Please design the shaft that carries rotation up to the second stage of a telescopic lift. One per machine, 600 a year.

Take z = 0 at the top face of its only bearing, a double-row 10 x 30 x 14 mm. Below the bearing sits a driving gear with a Ø10 bore and a 3 mm keyway, from z = -14 to -29, and then an M10x1 lock nut 5 mm thick.

Above, a bronze gear slides along the shaft as the lift moves, and must be driven everywhere. Its bore is a hexagon 13.15 mm across flats. It covers z = 11 to 36 with the lift down and z = 261 to 286 with it up. The shaft also passes through a Ø17 hole in a moving plate.

Torque is 4 Nm at worst, speed 600 rpm. It runs in grease inside a closed column.

The sliding gear wants a hexagon along its whole travel, so I start from bright drawn hexagon bar, 13 mm across flats. The flats need no machining and leave 0.15 mm of play for sliding. A milled spline would carry far more than 4 Nm and cost far more. The corners measure 15 mm, which clears the Ø17 hole.

The hexagon is 290 mm long. Its top chamfer starts at 288, just beyond the gear's highest position at 286, and leads the gear on in assembly.

The lower end is turned to Ø10 for 35 mm. That leaves a shoulder at z = 0, and the nut clamps gear and bearing against it. A 3 mm keyseat, 12 mm long and 1.8 deep, lies inside the gear's length. With the core there taken as Ø8.2, 4 Nm gives about 37 MPa, so C45 needs no hardening. The shaft is blackened against rust in storage.

CAD program (CadQuery, mm):

```python
"""Drive shaft. z = 0 is the shoulder over the journal, which ends in a keyseat and M10x1."""

import math
import cadquery as cq

STROKE = 500  # of the whole column, half of it in each stage
DECK = 20
DECK_REST = 20
JOURNAL = 10
LOCK_NUT = 5
DRIVE_SHAFT = 13
THRUST_BEARING = (10, 30, 14)
KEY, KEY_LENGTH, KEY_SEAT, KEY_AT = 3, 12, 1.8, -21  # DIN 6885 A
GEAR_WIDTH = 10
GEAR_HUB = (16, 5)
GEAR_BELOW = THRUST_BEARING[2] + GEAR_HUB[1] + GEAR_WIDTH
SHAFT_LENGTH = DECK_REST + STROKE // 2 + DECK

SHAFT_TIP = -GEAR_BELOW - LOCK_NUT - 1


def shaft_end_profile():
    r = JOURNAL / 2 - 0.01
    return [(0, SHAFT_TIP), (r - 0.6, SHAFT_TIP), (r, SHAFT_TIP + 0.6), (r, 0)]


def key():
    """As it lies in the shaft's end."""
    seat = cq.Plane(origin=(JOURNAL / 2 - KEY_SEAT, 0, KEY_AT), xDir=(0, 0, 1), normal=(1, 0, 0))
    return cq.Workplane(seat).slot2D(KEY_LENGTH, KEY).extrude(KEY)


def drive_shaft_profile():
    r = DRIVE_SHAFT / 2 + 1.5
    return [*shaft_end_profile(), (r, 0), (r, SHAFT_LENGTH - 2.5), (r - 2.5, SHAFT_LENGTH), (0, SHAFT_LENGTH)]


turned = cq.Workplane("XZ").polyline(drive_shaft_profile()).close().revolve(360, (0, 0, 0), (0, 1, 0))

result = (
    cq.Workplane("XY")
    .polygon(6, DRIVE_SHAFT / math.cos(math.pi / 6))
    .extrude(SHAFT_LENGTH, both=True)
    .intersect(turned)
    .cut(key())
)
```
